The right-hand end of a drone's camera cradle turns in a small ball bearing, and this part holds that bearing on a sheet-metal arm. Datum: the arm's outer face, on the tilt axis.

1. The arm is 2.5 mm thick, with an 11.1 mm hole and two tapped M2 holes at ±7.8 mm from the axis.
2. The bearing is 4 x 9 x 4 mm. Its inner end lies on the datum plane.
3. The cradle's pin comes through the arm. It is 5.5 mm thick up to 0.3 mm before the datum, then 4 mm.
4. A 7 mm clip goes onto the pin from the side, 0.3 mm beyond the bearing.
5. The bearing must be in line with a servo at the far end of the cradle.
6. The load is up to 9 N, across the axis.
7. 20 a year, for dusty outdoor use.

Alignment is the point here, so bearing seat and locating spigot should share one axis. I turn the part from 6061-T6 bar.

An 11 mm spigot, 2 mm long, centres it in the arm's hole and stays short of the arm's inner face. Outside lies a disc 21 mm across, with two 2.2 mm holes for the M2 screws. The screws only hold it; they don't locate it.

The bearing's bore is 9.03 mm, a slip fit for retaining compound, since 9 N doesn't call for a press fit that could pinch so small a bearing. It is 4 mm deep and ends at a 7.6 mm hole through the spigot. That leaves a 0.7 mm shoulder under the outer ring and 1 mm round the 5.5 mm pin.

The disc is 4 mm thick, flush with the bearing, so the clip slides on from the side. Small chamfers lead the bearing and spigot in.

The model, in CadQuery:

```python
"""Tilt housing. z = 0 lies on the arm's outer face."""

import cadquery as cq

M2 = 2
SMALL_BEARING = (4, 9, 4)
SEAT_FIT = 0.03
PIVOT_D, PIVOT_T, PIVOT_PILOT_D, PIVOT_PILOT, PIVOT_BORE, PIVOT_SCREW_R = 21, 4, 11, 2, 7.6, 7.8
PIVOT_SCREWS = [(PIVOT_SCREW_R, 0), (-PIVOT_SCREW_R, 0)]

housing = (
    cq.Workplane("XY")
    .circle(PIVOT_D / 2)
    .extrude(PIVOT_T)
    .faces("<Z")
    .workplane()
    .circle(PIVOT_PILOT_D / 2)
    .extrude(PIVOT_PILOT)
    .faces(">Z")
    .workplane()
    .hole(SMALL_BEARING[1] + SEAT_FIT, PIVOT_T)
    .faces("<Z or >Z")
    .edges()
    .chamfer(0.3)
    .faces("<Z")
    .workplane()
    .hole(PIVOT_BORE, PIVOT_PILOT)
    .faces(">Z")
    .workplane()
    .pushPoints(PIVOT_SCREWS)
    .hole(M2 + 0.2, PIVOT_T)
)

result = housing
```
